Log ends can slide against the 2 mm steel headboard of our carrier. On the right-hand side, please back up the strip between the rope housing and a row of sight slots, from the front.

Distances are from the machine's centre plane, to the right. The housing ends at 81 mm and the first slot begins at 161 mm. A horizontal 40 mm square rail runs above, its rear face against the same sheet. The slots reach from 17 to 197 mm below the rail's underside. Keep within 280 mm below the rail and within its depth. Worst case is the whole 500 kg load leaning on this spot, nose down on a 20 degree slope: 1.7 kN. One per machine, 30 a year, outdoors.

A short square tube hung from the rail is the simplest stiffener. Its flat rear face lies against the sheet, and its top end welds to the rail's underside.

At 40 × 40 mm it matches the rail's depth. Centred 130 mm from the middle it spans 110 to 150 mm, leaving 11 mm to the slots and 29 to the housing for welding. It is 182 mm long, so it backs all but the last 15 mm of the slots.

Taking no help from the sheet, 1.7 kN at the free end gives 309 N m. With its rounded corners, a 2 mm wall has a section modulus of 3,470 mm³, so the stress is 89 MPa, low for S355. Two square saw cuts make the piece, and it is powder coated with the deck.

CAD program (CadQuery, mm):

```python
"""Upright. The origin is on the tube's axis at its free lower end; z runs up to the rail's underside."""

import cadquery as cq

STAKE_TUBE = (40, 40, 2)
UPRIGHT = (STAKE_TUBE, 182)


def tube(size, length):
    """A length of box section (w, h, wall) along z."""
    w, h, wall = size
    bore = (
        cq.Workplane("XY")
        .rect(w - 2 * wall, h - 2 * wall)
        .extrude(length)
        .edges("|Z")
        .fillet(wall)
    )
    return (
        cq.Workplane("XY")
        .rect(w, h)
        .extrude(length)
        .edges("|Z")
        .fillet(2 * wall)
        .cut(bore)
    )


result = tube(*UPRIGHT)
```
